In a sealant valve, a small air cylinder above works a sealing head below, through a packing. This part connects them. Datum: top face of the sealing head, valve shut, z up.

- Sealing head: M3 thread, 6 mm deep, from the datum down.
- Packing: bore 4.1 mm, with O-rings of 3.8 mm inner diameter, between z = 68.4 and 80.4.
- Cylinder rod: end face at z = 112.4, M3 thread 8 mm deep. A lock nut and a spring seat with a 3.1 mm bore lie directly below it, down to z = 107.6.
- Stroke: 4 mm downward, at every start and end of a bead.
- Pull when shut: up to 75 N.
- Uncured silicone touches the lower part, and the packing must stay tight.
- 300 a year.

The packing decides the surface, so I start from ground 4 mm bar in 303 stainless and leave that diameter untouched from the sealing head to just below the spring seat. Silicone does not attack it.

Only the ends are machined. The lower end has 5 mm of M3 for the sealing head. The upper has 11 mm, enough to pass spring seat and nut and enter the rod by 6 mm. The bar is slender, 123.4 mm long, so each thread is cut close to the collet.

Each thread ends in a relief 1 mm long and 2.3 mm across, which lets the sealing head seat squarely on the shoulder. These necks are the weakest sections: 75 N on 4.15 mm² is 18 MPa.

The model, in CadQuery:

```python
"""Valve stem."""

import cadquery as cq

STEM_D = 4
STEM_Z = 294.6
STEM_TOP = 413
STEM_THREADS = (5, 11)
STEM_NECK = (2.3, 1)


def turn(*profile):
    """Revolves (diameter, z) points about z."""
    points = [(d / 2, z) for d, z in profile]
    return cq.Workplane("XZ").polyline(points).close().revolve(360, (0, 0), (0, 1))


low, top = -STEM_THREADS[0], STEM_TOP - STEM_Z
neck, (root, relief) = top - STEM_THREADS[1], STEM_NECK
stem = turn((0, low), (root, low), (3, low + 0.35), (3, -relief), (root, -relief), (root, 0), (STEM_D, 0), (STEM_D, neck - 1), (3, neck),
            (root, neck), (root, neck + relief), (3, neck + relief), (3, top - 0.35), (root, top), (0, top))

result = stem
```
